Background: the visible box of a picture light, open at the back, which hides driver, switch and mains terminals. Datum: middle of the underside, in the plane of the open back.

Requirements:
- Polished brass look; no fixings on the front.
- Encloses a steel tray 88 mm wide, 48.4 mm high and 24 mm deep that touches top and floor, and electrical parts out to x = ±87.
- Two lamp arms clamp the top to the tray. Each has an 8 mm threaded stub under a 13 mm collar, at x = ±18, 12.5 mm forward.
- Snap-in rocker in the top at x = -57, 12.5 mm forward; standard opening 13.6 x 9 mm.
- The box is lowered over two wall lugs at x = ±18, 14 mm wide, reaching 14 mm forward, and must shift 1.5 mm sideways on them.
- M3 earth screw through the floor at x = 0, 13 mm forward.
- No more than 200 x 60 x 30 mm.
- The tray carries the arms' load.
- 20,000 a year, used indoors.

With the tray taking the load, the cover is only a skin, so 0.8 mm DC01 sheet is enough. It comes from a progressive die, folded from one flat blank, then polished and brass plated. Folding leaves the front unbroken, and the 0.5 mm inside radius keeps the edges crisp.

The outside is 180 x 50 x 25 mm: the tray's 48.4 mm plus two walls in height, and 0.2 mm to spare in front of the tray. Top and bottom run over the edges of the folded ends with a 0.2 mm gap, so each corner shows a hairline, which ends at the front in a 1.3 mm relief where the bends meet, and needs no weld to dress.

The top has two 8.4 mm holes for the stubs, which the 13 mm collars cover, and the rocker's opening. The floor has a 3.4 mm hole for the earth screw and two notches open to the back. These are 17 mm wide, for the lugs' width and 1.5 mm of play each side, and 14.75 mm deep. Their corner radii are 0.5 mm, so they begin 14.25 mm forward, past the lugs' square corners. Radii of 1.5 mm would catch those corners after 1.3 mm of shift, 0.2 mm short of the need.

The model, in FreeCAD:

```python
"""Cover."""

import FreeCAD as App
import Part
from FreeCAD import Vector

BOX_L, BOX_H, BOX_D = 180, 50, 25
COVER_T, COVER_R = 0.8, 0.5
CORNER_GAP = 0.2  # folded corners keep a hairline seam and a relief
M3_HOLE = 3.4
SCREW_X = 18
EARTH_Y = -13
SWITCH_X = -57
SWITCH_HOLE = (13.6, 9)  # standard opening of the 15 x 10.5 miniature rocker
LUG_W = 14
LUG_D = 14
LUG_PLAY = 1.5
NOTCH_R = 0.5  # begins past the lugs' square corners
ARM_X = 18
STUB_HOLE = 8.4

bend = COVER_R + COVER_T
X, Z = Vector(1, 0, 0), Vector(0, 0, 1)


def rounded_box(length, width, height, y, z, radius, axis, x=0):
    """Box centred on x, its two low-y edges along axis rounded."""
    box = Part.makeBox(length, width, height, Vector(x - length / 2, y, z))
    edges = [
        e
        for e in box.Edges
        if abs(e.Curve.Direction.dot(axis)) > 0.9
        and e.CenterOfMass.y < y + width / 4
    ]
    return box.makeFillet(radius, edges)


# Front, top and bottom
front_l = BOX_L - 2 * bend
cover = rounded_box(front_l, BOX_D, BOX_H, -BOX_D, 0, bend, X).cut(
    rounded_box(
        front_l, BOX_D - COVER_T, BOX_H - 2 * COVER_T,
        COVER_T - BOX_D, COVER_T, COVER_R, X,
    )
)

# Top and bottom run on over the edges of the ends
flats = [
    Part.makeBox(BOX_L, BOX_D - bend, COVER_T, Vector(-BOX_L / 2, bend - BOX_D, z))
    for z in (0, BOX_H - COVER_T)
]

# Ends
end_h = BOX_H - 2 * bend
ends = rounded_box(BOX_L, BOX_D, end_h, -BOX_D, bend, bend, Z).cut(
    rounded_box(
        BOX_L - 2 * COVER_T, BOX_D - COVER_T, end_h,
        COVER_T - BOX_D, bend, COVER_R, Z,
    )
)
end_flats = [
    Part.makeBox(
        COVER_T, BOX_D - bend, BOX_H - 2 * (COVER_T + CORNER_GAP),
        Vector(x, bend - BOX_D, COVER_T + CORNER_GAP),
    )
    for x in (-BOX_L / 2, BOX_L / 2 - COVER_T)
]
cover = cover.multiFuse(flats + [ends] + end_flats).removeSplitter()

top_holes = [
    Part.makeCylinder(STUB_HOLE / 2, COVER_T, Vector(x, -BOX_D / 2, BOX_H - COVER_T))
    for x in (-ARM_X, ARM_X)
]
top_holes.append(
    Part.makeBox(
        SWITCH_HOLE[0], SWITCH_HOLE[1], COVER_T,
        Vector(
            SWITCH_X - SWITCH_HOLE[0] / 2,
            -BOX_D / 2 - SWITCH_HOLE[1] / 2,
            BOX_H - COVER_T,
        ),
    )
)

# Notches for the bracket's lugs, and the earth screw's hole
notch_w = LUG_W + 2 * LUG_PLAY
notch_d = 2 * LUG_D + LUG_PLAY
notches = [
    rounded_box(notch_w, notch_d, COVER_T, -notch_d / 2, 0, NOTCH_R, Z, x)
    for x in (-SCREW_X, SCREW_X)
]
earth_hole = Part.makeCylinder(M3_HOLE / 2, COVER_T, Vector(0, EARTH_Y, 0))

for tool in top_holes + notches + [earth_hole]:
    cover = cover.cut(tool)

result = cover.removeSplitter()
Part.show(result)
```
